Growers slide a seed tray back and forth on our seeder's table until its rows line up with the tools. They need an adjustable stop for the tray's front.

Take the table's top as z = 0 and the tray's front cells as y = 0, with the table's middle at x = 0. The tray is 42 high, and its rim overhangs near the top, so the stop has to bear on the cells under it. The table has two slots, 6.6 wide, running fore and aft at x ±150, for M6 bolts with heads 10 across flats. The bolts stand in front of the tray. To the left and right, side guides stand 486 apart.

Each step starts with a jerk towards the rear that presses the tray forward with about 50 N. The table is hosed down daily. Quantity: 300 a year.

A plain angle is enough: one face for the tray, one foot for the bolts. It is laser-cut from 2 mm stainless 304, which stands daily hosing, and folded once.

The upright is 21 high, half of the tray's 42, so it meets the cells and stays under the rim. At 430 long it catches most of the front row and leaves 28 to each side guide. Its top corners are cut off by 7, so they don't catch a hand or a tray.

The foot is 24 deep and points away from the tray. Its two 6.6 holes are at x ±150, 14 from the tray's face, which keeps the bolt heads clear of the bend.

With 50 N at the top edge the bend sees about 1 N m. Over 430 x 2 mm that is about 4 MPa.

CAD program (CadQuery, mm):

```python
"""Front guide, drawn along y, which is the brief's x: the tray bears on x = 0 and the foot runs to +x, away from the tray."""

import cadquery as cq

SIDES = (1, -1)  # right, left
LONG_SLOT_X = 150
GUIDE_T, GUIDE_W, GUIDE_H, GUIDE_BOLT = 2, 24, 21, 14
STOP_GUIDE_L = 430
CLEAR = {3: 3.4, 4: 4.5, 5: 5.5, 6: 6.6, 8: 9}

length = STOP_GUIDE_L
bolts = 2 * LONG_SLOT_X

# The section of a bent sheet, with an inside radius of one thickness.
guide = (
    cq.Workplane("XZ")
    .moveTo(0, GUIDE_H)
    .lineTo(0, 2 * GUIDE_T)
    .tangentArcPoint((2 * GUIDE_T, 0), relative=False)
    .lineTo(GUIDE_W, 0)
    .lineTo(GUIDE_W, GUIDE_T)
    .lineTo(2 * GUIDE_T, GUIDE_T)
    .tangentArcPoint((GUIDE_T, 2 * GUIDE_T), relative=False)
    .lineTo(GUIDE_T, GUIDE_H)
    .close()
    .extrude(length / 2, both=True)
)
guide = guide.edges("|X").edges(">Z").chamfer(7)

holes = (
    cq.Workplane("XY")
    .pushPoints([(GUIDE_BOLT, s * bolts / 2) for s in SIDES])
    .circle(CLEAR[6] / 2)
    .extrude(GUIDE_T)
)

result = guide.cut(holes)
```
